In each pole of a three-pole, 600 V breaker, a conductor takes 20 A, and briefly a 25 kA fault, from the supply lug to the fixed contact, at 40 °C. Measured from the middle of the panel screws toward the supply, and up from the panel, the lug is centred at 64 mm, accepts a strap up to 12.4 × 3.2 mm and clamps the wire on it at 19.5 mm height; the contact, 5 × 6 mm, sits at 34 mm and the same height, a steel arc runner, 1 mm thick, is soldered to the strap on the contact's supply side and reaches from 37.3 to 45.8 mm, and the base offers a seat at 16.5 mm height from 48.3 to 56 mm. The moving arm presses on the contact with 6.7 N and runs from there toward the load end; a fault must throw it open before the mechanism acts, and for this the strap has room 12.4 mm wide, from 22.1 to 46.5 mm and down to 5.5 mm height, in 300,000 poles a year.

A straight strap would bring the current to the contact in the same direction as it leaves through the arm, and would do little to push the arm open. I fold the strap. It drops at 46 mm, runs back below the contact, rises at 22.5 mm and returns toward the supply. Under the arm the current now flows the opposite way, so a fault pushes the arm open.

The lower run carries current in the arm's direction, so I keep it 8 mm below the contact's leg. That leg carries the arc runner and ends about 1.9 mm short of the falling part; the runner reaches on over the bend, 0.6 mm clear of it. If leg or runner touched the falling part, the current would skip the loop, so no solder may run into that gap.

The section is 12 × 3 mm in copper. At the 3.2 mm fixing hole 26.4 mm² remain, and 20/26.4 is 0.8 A/mm², so the strap runs cool and leads heat to the wire. The thickness also holds an M3 thread for the lug.

A progressive die blanks the strap and makes four bends of 2.5 mm inside radius. The holes are drilled afterwards, and silver plating keeps the joints low in resistance.

CAD program (OpenSCAD, mm):

```openscad
// Line strap. Folded back under the tip, so that a fault current repels the arm.

$fn = 96;
eps = 0.01;

CLEAR = 3.2;
PAD_Z = 19.5;
STRAP_W = 12;
STRAP_T = 3;
STRAP_R = 2.5;
STRAP_END = 69;
LUG_Y = 64;
STRAP_THREAD = 3;
STRAP_SCREW_Y = 51.3;
LOOP_Y = [22.5, 46];
LOOP_Z = 5.5;
LOOP_END = 41.5;

t = STRAP_T;
r = STRAP_R;
big = STRAP_R + STRAP_T;
near = LOOP_Y[0];
far = LOOP_Y[1];

function point(c) = [c[0], c[1]];
function unit(v) = v / norm(v);

// The points of corner b, between a and c; a radius rounds a right angle.
function corner(a, b, c) =
    len(b) < 3 ? [b] :
    let (p = unit(point(a) - point(b)),
         q = unit(point(c) - point(b)),
         centre = point(b) + b[2] * (p + q))
    [for (i = [0 : $fn / 4])
        let (w = 360 * i / $fn)
        centre - b[2] * (q * cos(w) + p * sin(w))];

// A polygon of [u, v] or [u, v, radius] corners.
module outline(corners) {
    n = len(corners);
    polygon([for (i = [0 : n - 1])
        each corner(corners[(i + n - 1) % n], corners[i], corners[(i + 1) % n])]);
}

// Plain hole through the strap's top run.
module hole(d, y) {
    translate([0, y, PAD_Z - t - eps])
        cylinder(d = d, h = t + 2 * eps);
}

difference() {
    rotate([90, 0, 90])
        linear_extrude(height = STRAP_W, center = true)
            outline([
                [STRAP_END, PAD_Z],
                [far - t, PAD_Z, big],
                [far - t, LOOP_Z + t, r],
                [near + t, LOOP_Z + t, r],
                [near + t, PAD_Z - t, r],
                [LOOP_END, PAD_Z - t],
                [LOOP_END, PAD_Z],
                [near, PAD_Z, big],
                [near, LOOP_Z, big],
                [far, LOOP_Z, big],
                [far, PAD_Z - t, r],
                [STRAP_END, PAD_Z - t]
            ]);
    hole(STRAP_THREAD, LUG_Y);
    hole(CLEAR, STRAP_SCREW_Y);
}
```
